Links two neighbouring AA cells in series in a toy's battery bay: the plus pole of one to the minus pole of the next.

- Cells lie 14.6 mm apart, their axes 7.7 mm above the bay's floor.
- Behind each pole the end wall has an upright groove, 8.8 mm wide at the top, 8.6 at the floor and 0.6 deep, open above.
- Plastic cheeks beside the poles cover the grooves' edges up to 9.4 mm. They stand 1.8 mm from the contact's back, and a plus pole must be met 0.5 mm behind their faces.
- Above 11.4 mm the wall slopes back by 30 degrees to let cells in.
- The minus pole is met by a soldered coil spring, 3.9 mm inside, pushing with up to 7 N.
- Current up to 0.7 A. No wire is attached.
- Two per toy, so 200,000 a year; pushed in by hand and never removed.

The cheeks between the cells block a straight strip, so the link has to go over them. Two tongues, 8 mm wide and 14.6 apart, hang in the grooves from a bar that starts 9.7 mm up, 0.3 mm clear of the cheeks.

The bar goes on into a lip along the full 22.6 mm, bent back 30 degrees onto the wall's slope. It guides both cells in, and the bend stiffens the bar while the part is pushed home.

Each tongue has a pip 0.9 mm high at the cell's axis. One touches the plus pole; the other sits inside the spring and centres it for soldering. Using the same pip at both places lets one part serve at either end of the bay.

Barbs 3 mm up bite about 0.14 mm into the grooves' walls and hold it. It is stamped from 0.4 mm DC01 and nickel-plated. The coil does the springing, so no spring strip is needed.

The model, in CadQuery:

```python
"""Bridge contact.

x runs along the row of cells from midway between the two, y up from the bay's floor, and z from the contact's back toward the cells.
BAY_FLOOR and CELL_Z are heights in the whole toy; only their difference counts here.
"""

import math

import cadquery as cq

PLAY = 0.3  # height of the flat crest on each barb
BAY_FLOOR = 20.6
CELL_PITCH = 14.6
CELL_Z = 28.3
RAMP_ANGLE = 30
STRIP, STRIP_R = 0.4, 0.4
CONTACT_HALF, CONTACT_BAR, CONTACT_KNEE, CONTACT_LIP, CONTACT_CORNER = 4, 9.7, 11.2, 3.4, 0.6
BARB, BARB_Y, BARB_LENGTH = 0.45, 3, 1.5  # BARB is how far each barb stands out from its tongue; about 0.14 of it bites into the groove's wall
PIP_D, PIP_HEIGHT = 2, 0.9  # it meets a plus pole, or centres a spring
TAG_WIDTH = 2.4
TAG_LENGTH = 6.5
TAG_HOLE = 1


def poles(cells):
    """Where the cells stand, from the middle of their contact."""
    return [(k - (cells - 1) / 2) * CELL_PITCH for k in range(cells)]


def contact_outline(cells, top):
    """A barbed tongue for each cell; a single one has a solder tag, and two are joined by a bar over the cheeks."""
    edge = [(CONTACT_HALF - CONTACT_CORNER, 0), (CONTACT_HALF, CONTACT_CORNER), (CONTACT_HALF, BARB_Y - BARB_LENGTH),
            (CONTACT_HALF + BARB, BARB_Y - PLAY), (CONTACT_HALF + BARB, BARB_Y), (CONTACT_HALF, BARB_Y)]
    x = poles(cells)[-1]
    start = [(TAG_WIDTH / 2, -TAG_LENGTH), (TAG_WIDTH / 2, 0)] if cells == 1 else \
        [(x - CONTACT_HALF, CONTACT_BAR), *[(x - dx, y) for dx, y in edge[::-1]]]
    right = [*start, *[(x + dx, y) for dx, y in edge], (x + CONTACT_HALF, top)]
    return right + [(-x, y) for x, y in right[::-1]]


def bend(radius, angle, along=0):
    """A point (y, z) on the knee's arc, or that far along the tangent from it."""
    a = math.radians(angle)
    return (CONTACT_KNEE + radius * math.sin(a) + along * math.cos(a),
            -STRIP_R + radius * math.cos(a) - along * math.sin(a))


cells = 2

half = poles(cells)[-1] + CONTACT_HALF
inner, outer = STRIP_R, STRIP_R + STRIP

plate = cq.Workplane("XY").polyline(contact_outline(cells, CONTACT_KNEE)).close().extrude(STRIP)

lip = (
    cq.Workplane("YZ")
    .moveTo(*bend(inner, 0))
    .threePointArc(bend(inner, RAMP_ANGLE / 2), bend(inner, RAMP_ANGLE))
    .lineTo(*bend(inner, RAMP_ANGLE, CONTACT_LIP))
    .lineTo(*bend(outer, RAMP_ANGLE, CONTACT_LIP))
    .lineTo(*bend(outer, RAMP_ANGLE))
    .threePointArc(bend(outer, RAMP_ANGLE / 2), bend(outer, 0))
    .close()
    .extrude(half, both=True)
)

pip = cq.Solid.makeCone(PIP_D / 2 + PIP_HEIGHT, PIP_D / 2, PIP_HEIGHT)
pips = (
    cq.Workplane("XY")
    .pushPoints([(x, CELL_Z - BAY_FLOOR) for x in poles(cells)])
    .eachpoint(lambda loc: pip.moved(loc))
)

plate = plate.union(lip).union(pips.translate((0, 0, STRIP))).cut(pips)
if cells == 1:
    plate = plate.cut(
        cq.Workplane("XY").center(0, TAG_WIDTH / 2 - TAG_LENGTH).circle(TAG_HOLE / 2).extrude(STRIP)
    )

result = plate
```
